This arm carries the moving contact of one breaker pole: 160 A in service, 35 kA in a fault. Sizes are from its pivot, with the contacts closed; "up" is away from the panel.
- Pivot: a 4 mm pin in a crossbar, whose slot narrows to 5.4 mm. In the centre pole two links, 5.4 mm apart, straddle the arm.
- Contact: a tip 5 x 7 x 1.5 mm, brazed on. It meets the fixed contact 30.5 mm ahead and 5.5 mm up, from above.
- Spring: 8.1 mm inside, pushing the tail up 16 mm behind the pivot with 36 N. It must not slip off.
- Braids: two of 25 mm², one welded to each side, 7 to 13 mm behind the pivot.
- Motion: with the contacts open, the arm drops 6.5° in the crossbar, onto an edge 6 mm ahead and 6.9 mm below the pin. A fault throws it up 21°, until the end of its tail lands on the crossbar, 23 mm behind and 8.7 mm below the pin.

Keep it light, so that it opens fast. Build rate: 600,000 a year.

A flat lever blanked from 5 mm ETP copper does all this in one piece, and silver plating follows. Five millimetres leaves 0.2 mm on each side in the slot and between the links.

Round the 4.15 mm pivot hole the arm is 12.4 mm high. The copper left is (12.4 − 4.15) x 5 = 41 mm², so 160 A makes 3.9 A/mm². It stays near 4 where the arm slopes up to the contact. More copper would run cooler but open more slowly.

The tip's seat lies 7 mm above the pivot, which is the fixed contact's 5.5 mm plus the 1.5 mm tip. The spring gives 36 x 16/30.5 = 19 N there.

Under the tail a pip 1.8 mm high stands inside the spring and keeps it in place. The tail's sides are flat and at least 6 mm high where the braids are welded, close to the pivot, where they move little. The straight underside, 6.2 mm below the pivot, rests on the crossbar's edge when the contacts are open. The tail runs on past the spring to 26 mm behind the pivot, so that its rounded end stops the arm when a fault throws it up.

The part in FreeCAD (millimetres):

```python
"""Moving arm."""

import math

import FreeCAD as App
import Part
from FreeCAD import Vector

TIP_Y, TIP_T, FIXED_Z, ARM_T, ARM_HALF = 40.5, 1.5, 24, 5, 6.2
AXLE = 4
FIT = 0.15
BAR_AT = -8 + 20j
CRANK = 18
TAIL_SEAT, TAIL_END, TAIL_R = -16, -26, 2  # from the arm's pivot


def plate(corners, t, holes=()):
    """An outline with rounded corners and (centre, diameter) holes, t thick about the YZ plane."""
    points = [Vector(-t / 2, x, y) for x, y, r in corners]
    arcs = []
    for i, (x, y, r) in enumerate(corners):
        p = points[i]
        to_last = (points[i - 1] - p).normalize()
        to_next = (points[(i + 1) % len(points)] - p).normalize()
        half = to_last.getAngle(to_next) / 2
        inward = (to_last + to_next).normalize()
        length = r / math.tan(half)
        middle = p + inward * (r / math.sin(half) - r)
        arcs.append((p + to_last * length, middle, p + to_next * length))

    edges = []
    for i, (start, middle, end) in enumerate(arcs):
        edges.append(Part.LineSegment(arcs[i - 1][2], start).toShape())
        edges.append(Part.Arc(start, middle, end).toShape())
    solid = Part.Face(Part.Wire(edges)).extrude(Vector(t, 0, 0))

    for (x, y), d in holes:
        solid = solid.cut(Part.makeCylinder(d / 2, t, Vector(-t / 2, x, y), Vector(1, 0, 0)))
    return solid


ARM_TIP = complex(TIP_Y, FIXED_Z + 2 * TIP_T) - BAR_AT - CRANK
SPRING_PIP = [(TAIL_SEAT + y, z, r) for y, z, r in ((-3, 0, 0.5), (-2.4, -1.8, 1), (2.2, -1.8, 1), (3, 0.4, 0.5))]
ARM = [(TAIL_END, 0, TAIL_R), *SPRING_PIP, (-10, 0.65, 1), (-3, -ARM_HALF, 5), (8, -ARM_HALF, 3), (22, ARM_TIP.imag, 5), (ARM_TIP.real + 4, ARM_TIP.imag, 0.5),
       (ARM_TIP.real + 4, 16.5, 2.5), (23, 16.5, 6), (13, 10, 6), (7, ARM_HALF, 3), (-4, ARM_HALF, 3), (-11, 7.3, 3),
       (-14, 9, 3), (TAIL_END, 7.5, 3.5)]
holes = [((0, 0), AXLE + FIT)]

result = plate(ARM, ARM_T, holes)
Part.show(result)
```
